Design the pressure cup of a 700 bar punch. Datum: the face that seats on the frame, z = 0, up positive.

Below it the frame offers a 96 register, 4 deep, then an M95 x 2 thread from z = -4.5 to -22, with free room to -28. The seat is 117 across. A 75.5 diameter stop ring stands inside, up to z = -9.

The piston is 76 nominal and 20 long, with an O-ring. Its top rests at z = 30 and travels 19 down; its top edge is chamfered 5 x 4. Oil must reach it at rest.

An R 3/8 taper stub enters 9 mm from the back at z = 42.5. A carrying handle sits on top with two M8 x 16 bolts, 50 apart across the tool, through 3 mm strip. A label 36 high goes round the front. Keep the top below z = 65. The cup is screwed in by hand spanner against a spring. Yearly need: 2,000.

Oil at 70 MPa on a 76 mm bore pushes the roof up with 317.5 kN, and the thread returns it to the frame. I turn the cup from tempered 42CrMo4 bar, hone the bore and blacken it.

The barrel is 100 mm outside, a 12 mm wall: 70 × (100² + 76²) / (100² − 76²) = 261 MPa hoop. The thread relief is 92 mm across, leaving 2,111 mm² and 150 MPa of pull.

The roof is 29 mm thick with an R5 corner, which the piston's chamfer clears. Just below the corner the bore opens by 0.4 mm so the hone can run out. A 40 x 2 mm recess keeps the inlet open with the piston against the roof. A 6 mm cross drilling and an 8 mm riser feed it.

The bolt holes are blind, with about 7 mm of steel left above the bore. The bore's mouth tapers from 78.5 mm over 4 mm to ease the seal in. Four 4.5 mm holes in the flange take a pin spanner.

With threads that start anywhere, the port can stop up to half a turn from the back once the flange seats. So I cut the port, the bolt holes and the spanner holes after the turning, with the cup driven home by its barrel in a master of the frame's mouth, on which the back is marked. That ties them to the thread's start, alike on every cup. Any cup suits any frame only once the frame's thread is tied too, and that is still open: I ask the frame's designer to start it where the master's starts, counted from the frame's back, within 0.05 mm either way along the axis at the flank that bears: 0.05 / 2 × 360 = 9 degrees of turn.

The model, in OpenSCAD:

```openscad
// Cylinder.

$fn = 96;

PLAY = 0.04;  // off the shaft in a close running fit
BREAK = 0.5;
BOSS_D = 117;
CYLINDER_D = 100;
CYLINDER_H = 59;
FLANGE_T = 10;
SPANNER_D = 4.5;
SPANNER_DEPTH = 6;
SPANNER_ANGLE = 49;
BORE = 76;  // 317 kN, of which the spring takes 12 as the punch meets the work
ROOF = 30;
ROOF_R = 5;
SPIGOT_L = 25;
SPIGOT_THREAD = [95, 2];  // M95 x 2
REGISTER_D = 96;
REGISTER_L = 3;
RECESS_D = 40;
RECESS_L = 2;
OILWAY_D = 8;
PORT_Z = 42.5;
PORT_SEAT = 48.5;
PORT_SEAT_D = 23;
PIPE_THREAD = [16.66, 1.337];
PIPE_TAPER = 1 / 16;
PIPE_L = 11;
BOLT_D = 8;
BOLT_L = 16;
BOLT_PITCH = 50;

CYLINDER_TOP = [[CYLINDER_D, CYLINDER_H, 2.5], [CYLINDER_D, FLANGE_T, 1],
                [BOSS_D - 2, FLANGE_T], [BOSS_D, FLANGE_T - 1], [BOSS_D, BREAK]];
CYLINDER_SPIGOT = [[BOSS_D - 1, 0], [REGISTER_D - PLAY, 0], [REGISTER_D - PLAY, BREAK - REGISTER_L],
                   [SPIGOT_THREAD[0], -REGISTER_L], [SPIGOT_THREAD[0], 1.5 - SPIGOT_L],
                   [SPIGOT_THREAD[0] - 3, -SPIGOT_L]];
CYLINDER_BORE = [[BORE + 2.5, -SPIGOT_L], [BORE, 4 - SPIGOT_L]];
HONE_RELIEF = [[BORE, ROOF - ROOF_R - 1.2], [BORE + 0.4, ROOF - ROOF_R - 0.2],
               [BORE + 0.4, ROOF, ROOF_R], [RECESS_D, ROOF]];
CORE_DRILL = [[BOLT_D, 6.8], [PIPE_THREAD[0], 15]];

function unit(v) = v / norm(v);

// Points of an outline of [diameter, z]; a third number rounds that square corner.
function rounded(outline, steps = 24) =
    let (n = len(outline), p = [for (c = outline) [c[0] / 2, c[1]]])
    [for (i = [0 : n - 1])
        let (r = len(outline[i]) > 2 ? outline[i][2] : 0,
             u = unit(p[(i + n - 1) % n] - p[i]),
             v = unit(p[(i + 1) % n] - p[i]))
        each r == 0 ? [p[i]] :
            [for (k = [0 : steps])
                p[i] + r * (u * (1 - sin(90 * k / steps)) + v * (1 - cos(90 * k / steps)))]];

// Revolves an outline about Z.
module turned(outline) {
    rotate_extrude() polygon(rounded(outline));
}

// The room that a 118 degree drill leaves: full size to depth, then its point.
module drilled(d, depth) {
    turned([[0, -1], [d, -1], [d, depth], [0, depth + 0.3 * d]]);
}

module tapped(d, length, depth, taper = 0) {
    core = lookup(d, CORE_DRILL);
    turned([[0, -1], [d, -1], [d, 0], [d - length * taper, length],
            [core, length], [core, depth], [0, depth + 0.3 * core]]);
}

module groove(d, low, high, root) {
    turned([[d, low, root], [BOSS_D, low], [BOSS_D, high], [d, high, root]]);
}

difference() {
    turned([[0, CYLINDER_H], each CYLINDER_TOP, each CYLINDER_SPIGOT, each CYLINDER_BORE, each HONE_RELIEF,
            [RECESS_D, ROOF + RECESS_L], [0, ROOF + RECESS_L]], $fn = 192);

    // Thread relief on the spigot
    groove(SPIGOT_THREAD[0] - 3, -REGISTER_L - 4.5, -REGISTER_L, 1.5, $fn = 192);

    // Port: seat, pipe thread and oilway. It and the holes below are cut with the spigot
    // home in a master of the frame's mouth, so that the port ends up at the back
    translate([-PORT_SEAT, 0, PORT_Z]) {
        rotate([0, -90, 0]) cylinder(d = PORT_SEAT_D, h = 5);
        rotate([0, 90, 0]) {
            tapped(PIPE_THREAD[0], PIPE_L, PIPE_L + 3, PIPE_TAPER);
            drilled(OILWAY_D - 2, PORT_SEAT);
        }
    }
    translate([0, 0, ROOF]) drilled(OILWAY_D, PORT_Z - ROOF + OILWAY_D / 2);

    // Bolt holes in the top
    for (y = [-BOLT_PITCH / 2, BOLT_PITCH / 2])
        translate([0, y, CYLINDER_H]) rotate([180, 0, 0]) tapped(BOLT_D, BOLT_L, BOLT_L + 4);

    // Four radial spanner holes
    for (k = [0 : 3])
        rotate([0, 0, SPANNER_ANGLE + 90 * k])
            translate([BOSS_D / 2, 0, FLANGE_T / 2])
                rotate([0, -90, 0]) drilled(SPANNER_D, SPANNER_DEPTH);
}
```
